A vertical rotor shaft runs in two taper roller bearings. Tightening a locknut below the lower bearing pushes its inner ring up against a ring, which passes the force on to a brake hub. This ring is the part wanted; a grease seal also runs on it.

Measured upward from the bearing's inner ring:

- The brake hub's face is at 52 mm; a 2 mm shim, peeled to set the preload, lies under it.
- The shaft is 139.96 mm in diameter; the ring must slide on by hand.
- The bearing's inner ring may be touched up to 153 mm diameter.
- The seal is for a 150 mm shaft, and its lip runs somewhere between 10 and 25 mm.
- It turns with the shaft at up to 40 rpm, in grease.
- Yearly need: 2.

Two things matter here: end faces that pass the nut's force squarely, and a seal track that runs true to the shaft. I turn the ring from C45. Bore, track and one end face are cut in one chucking, so they share an axis and that face stands square to it. There I also polish the track to Ra 0.2 to 0.8 µm, with emery cloth that isn't fed along, since the spiral that turning leaves could pump grease past the lip. The other end is then ground to length, parallel to the first within 0.01 mm.

The bore is 140.05 mm, 0.09 mm over the shaft, so it slides on without rocking much. The outside is 150 mm for the seal, which also stays inside the 153 mm that the bearing allows. Length is 50 mm, which leaves the shim its 2 mm.

All corners have 1 mm chamfers. They keep burrs off the end faces, but they don't lead the seal lip on safely: they come down to 148 mm at 45°, where a 150 mm seal wants a slope of 15 to 30° from about 143 mm. Such a slope would leave under 0.5 mm of end face, so the seal must go on over a thin tapered fitting sleeve, slipped over the ring's end, or its lip may be cut. At 40 rpm the lip rubs at only 0.31 m/s, so I leave the track unhardened.

CAD program (CadQuery, mm):

```python
"""Preload spacer."""

import cadquery as cq

INNER_SEAL = (150, 180, 15)
SHAFT_D = 140
SLIDING_BORE = SHAFT_D + 0.05
SLEEVE_D = INNER_SEAL[0]
SPACER_L = 50


spacer = (
    cq.Workplane("XY")
    .circle(SLEEVE_D / 2)
    .circle(SLIDING_BORE / 2)
    .extrude(SPACER_L)
    .faces("|Z")
    .edges()
    .chamfer(1)
)

result = spacer
```
